- Job: closes the underside of a countertop grill, carries it on four feet, and ties the rear column's foot to the base housing.
- Datum: the column's front face and the grill's middle. The floor plane is the plate's top.
- Base housing: 600 wide, reaching 365 ahead of the datum. Its side rims have M5 threads at 290 each side, 22.5, 182.5 and 342.5 ahead.
- Column: 600 wide, its back face 90 behind the datum. M5 threads in that face at the middle and 200 each side, 9.5 above the floor plane. The face ends 2.5 above the floor plane.
- A lift beam, 460 long, stands on the plate from 1 to 89 behind the datum. It is a 3 mm channel, open below: its front wall stands on the plate, its rear wall ends 1 above it, and along its middle 14 is free above the plate for nuts.
- Feet: each bolts on with M8. Their places are free.
- Load: up to 320 N on a front foot.
- Dry inside, damp below, never seen in use.
- 1,500 a year.

The plate has to be stiff and cheap, and nobody sees it, so I use galvanised steel, laser cut and folded once. A foot 63 mm inside the rim screws puts 320 x 63 = 20.2 N·m into the sheet. Taken by a strip about 150 wide, less the 9 mm foot hole, 2.5 mm sheet sees about 137 MPa. In 1.5 mm it would be near 380, too much for soft sheet.

The rear edge turns up into a heel, 460 wide and 22 high, which lies against the column's back and takes its three screws. That ties column and base together without another bracket.

The rear feet stand 227 each side and 55 behind the datum, under the ends of the lift beam and between its walls, so the heavy lift's weight has only some 50 mm of sheet to cross to reach them. The front pair stands 310 ahead. Holes of 6.6 and 6.5 for the M5 screws allow for errors in the welded housing.

CAD program (FreeCAD, mm):

```python
"""Bottom plate. y = 0 is the column's front face, and y grows to the rear.
z = 0 is the plate's underside, 2.5 below the floor plane."""

import math

import FreeCAD as App
import Part
from FreeCAD import Vector

SIDES, ROW = (-1, 1), (-1, 0, 1)
skin = 1
clear_m6 = 6.6
clear_m8 = 9
width = 600
floor_z = 27
base_d = 365
base_y = -base_d / 2
bottom_t, heel_w, heel_h, heel_hole = 2.5, 460, 22, 6.5  # it ties the column's foot to the base
foot_x, foot_ys, foot_h = 227, (-310, 55), floor_z - bottom_t
column_d = 89
beam_h = 23
foot_beam_z = floor_z + beam_h
beam_screw_x = 200
beam_screw_rise = 13.5
hem_screw_x = width / 2 - 10
bottom_screw_pitch = 160

feet = [(s * foot_x, y) for y in foot_ys for s in SIDES]
beam_xs = [k * beam_screw_x for k in ROW]
low_z = foot_beam_z - beam_screw_rise
heel_screws = [(x, low_z - foot_h) for x in beam_xs]
bottom_screws = [(s * hem_screw_x, base_y + k * bottom_screw_pitch) for s in SIDES for k in ROW]

m = bottom_t / 2
heel = column_d + skin + m
bend_y = heel - 3 * m
bend_z = 4 * m


def heel_point(y, z):
    return Vector(-heel_w / 2, y, z)


def bend_middle(radius):
    d = radius * math.sqrt(0.5)
    return heel_point(bend_y + d, bend_z - d)


outer_start = heel_point(bend_y, 0)
outer_end = heel_point(heel + m, bend_z)
outer_top = heel_point(heel + m, heel_h)
inner_top = heel_point(heel - m, heel_h)
inner_end = heel_point(heel - m, bend_z)
inner_start = heel_point(bend_y, bottom_t)

heel_profile = Part.Wire([
    Part.Arc(outer_start, bend_middle(bend_z), outer_end).toShape(),
    Part.LineSegment(outer_end, outer_top).toShape(),
    Part.LineSegment(outer_top, inner_top).toShape(),
    Part.LineSegment(inner_top, inner_end).toShape(),
    Part.Arc(inner_end, bend_middle(bend_z - bottom_t), inner_start).toShape(),
    Part.LineSegment(inner_start, outer_start).toShape(),
])
heel_strip = Part.Face(heel_profile).extrude(Vector(heel_w, 0, 0))

heel_holes = [
    Part.makeCylinder(heel_hole / 2, 2 * bottom_t, Vector(x, heel - bottom_t, z), Vector(0, 1, 0))
    for x, z in heel_screws
]
foot_holes = [Part.makeCylinder(clear_m8 / 2, bottom_t, Vector(x, y, 0)) for x, y in feet]
screw_holes = [Part.makeCylinder(clear_m6 / 2, bottom_t, Vector(x, y, 0)) for x, y in bottom_screws]

plate = Part.makeBox(width, base_d + bend_y, bottom_t, Vector(-width / 2, -base_d, 0))
result = plate.fuse(heel_strip).removeSplitter()
result = result.cut(foot_holes + screw_holes + heel_holes)

Part.show(result)
```
